The fixed axle of a driven robot wheel carries the wheel, its motor and gear, and lets the motor's cable in. z = 0 is the tyre's middle, positive outward.

- Fork: clamping faces at z = 67 and −83. Outside each lie a 3 mm washer, a 12 mm fork end with a 14.2 mm slot, a 4 mm arm that stops rotation, and a nut 14 mm high. Washers and arms have 14.3 mm holes with flats 11.2 mm apart.
- Wheel bearings, 17 mm bore: z = 36 to 46 and −56 to −46. Seals on 17 mm: 58 to 64 and −80 to −74.
- Motor: stator with a 22 mm bore at −34 to −18; two rotor bearings, 17 mm bore, at −14 to 0.
- Gear carrier: 17 mm bore, z = 20.5 to 36, with two 5 mm keyways; 79 N m.
- Cable: 7.5 mm, from the inner end; its cores leave sideways between −46 and −34.
- Kerb blow 2.5 kN, wheel torque 66 N m.
- 400 a year, outdoors.

Strength, torque and a cable have to share a 17 mm shaft, so it is turned from 42CrMo4 and nickel-plated against rust.

The middle is a 22 mm collar from z = −46 to −14. It is knurled to grip the stator, and its ends are the stops for an inner wheel bearing and a rotor bearing. It also leaves metal round the 9 mm cable port at z = −39.5. An 8 mm bore leads there from the inner end and stops at −35, so the outer half stays solid.

The kerb blow makes about 48 N m at the outer bearing, which is 100 MPa in the full 17 mm and about 145 MPa where the keyseats weaken it.

Two opposite keyseats, 5 × 14 mm and 3 mm deep, take the carrier's torque, and a circlip groove just below z = 20.5 sets its position.

Beyond the fork's faces the ends are M14 × 1.5, with flats 11 mm apart. Washers and arms slide over these, and the arms take the wheel's torque. The ends reach to z = 101 and −123, past both nuts.

CAD program (FreeCAD, mm):

```python
"""Axle. Its collar is knurled under the stator."""

import FreeCAD as App
import Part
from FreeCAD import Vector

LEG_INSET = 16
DROPOUT_Y = 70
WASHER_T = 3
GEAR_Z = 5
GEAR_W = 14
B6003 = (17, 35, 10)
INNER_BEARING_Z = -56
COLLAR_D, COLLAR_Z, KEY, KEY_Z, AXLE_BORE, AXLE_BORE_Z = 22, -14, (5, 14), 28, 8, -35
PORT_D = 9
PORT_Z = -39.5
AXLE_CLIP = (16.2, 20.6, 1)
AXLE_GROOVE_W = 1.1
AXLE_THREAD, AXLE_FLATS, AXLE_OUT, AXLE_IN = 14, 11, 101, -123
OUTER_SHOULDER = DROPOUT_Y - WASHER_T
INNER_SHOULDER = WASHER_T - DROPOUT_Y - LEG_INSET
UP = Vector(0, 0, 1)
BOTH_WAYS = [App.Placement(), App.Placement(Vector(), App.Rotation(UP, 180))]


def facing(point, normal):
    """A place on an upright wall: z out of it, y up."""
    return App.Placement(point, App.Rotation(UP.cross(normal), UP, normal, "ZXY"))


def chamfered(profile):
    """The corners of a turned profile (r, z, chamfer), with each chamfer as its two ends."""
    points = []
    for before, here, after in zip(profile[-1:] + profile, profile, profile[1:] + profile[:1]):
        p = Vector(here[0], 0, here[1])
        if len(here) > 2:
            points += [p + (Vector(q[0], 0, q[1]) - p).normalize() * here[2] for q in (before, after)]
        else:
            points.append(p)
    return points


def half_section(profile):
    points = chamfered(profile)
    return Part.Face(Part.makePolygon(points + points[:1]))


COVER_FLOOR = INNER_BEARING_Z + B6003[2]
AXLE = [
    (AXLE_BORE / 2, AXLE_IN, 0.4), (5.2, AXLE_IN), (AXLE_THREAD / 2, AXLE_IN + 6), (AXLE_THREAD / 2, INNER_SHOULDER), (B6003[0] / 2, INNER_SHOULDER, 0.3),
    (B6003[0] / 2, COVER_FLOOR), (COLLAR_D / 2, COVER_FLOOR, 0.5), (COLLAR_D / 2, COLLAR_Z, 0.5), (B6003[0] / 2, COLLAR_Z),
    (B6003[0] / 2, OUTER_SHOULDER, 0.3), (AXLE_THREAD / 2, OUTER_SHOULDER), (AXLE_THREAD / 2, AXLE_OUT, 1.2), (0, AXLE_OUT), (0, AXLE_BORE_Z), (AXLE_BORE / 2, AXLE_BORE_Z)]
AXLE_PORT, KEYSEAT_X = facing(Vector(0, 0, PORT_Z), Vector(1, 0, 0)), B6003[0] / 2 - 3
KEYS, CARRIER_Z = [turn * facing(Vector(KEYSEAT_X, 0, KEY_Z), Vector(1, 0, 0)) for turn in BOTH_WAYS], GEAR_Z + GEAR_W + 1.5  # the circlip lies above the planets


def ring(bore, outside, width, z=0):
    base = Vector(0, 0, z)
    return Part.makeCylinder(outside / 2, width, base).cut(Part.makeCylinder(bore / 2, width, base))


def slot(length, width, depth):
    """A round-ended slot along y, from z = 0 up."""
    r, s = width / 2, (length - width) / 2
    outline = Part.Wire([
        Part.LineSegment(Vector(r, -s, 0), Vector(r, s, 0)).toShape(),
        Part.Arc(Vector(r, s, 0), Vector(0, s + r, 0), Vector(-r, s, 0)).toShape(),
        Part.LineSegment(Vector(-r, s, 0), Vector(-r, -s, 0)).toShape(),
        Part.Arc(Vector(-r, -s, 0), Vector(0, -s - r, 0), Vector(r, -s, 0)).toShape(),
    ])
    return Part.Face(outline).extrude(Vector(0, 0, depth))


axle = half_section(AXLE).revolve(Vector(0, 0, 0), UP, 360)
for x in (-1.5 * AXLE_FLATS, AXLE_FLATS / 2):
    for z in (INNER_SHOULDER - 60, OUTER_SHOULDER):
        axle = axle.cut(Part.makeBox(AXLE_FLATS, COLLAR_D, 60, Vector(x, -COLLAR_D / 2, z)))
for key in KEYS:
    axle = axle.cut(slot(KEY[1], KEY[0], KEY[0]).transformed(key.toMatrix()))  # DIN 6885 keyseats
axle = axle.cut(ring(*AXLE_CLIP[:2], AXLE_GROOVE_W, CARRIER_Z - AXLE_GROOVE_W))
axle = axle.cut(Part.makeCylinder(PORT_D / 2, COLLAR_D).transformed(AXLE_PORT.toMatrix()))

result = axle.removeSplitter()
Part.show(result)
```
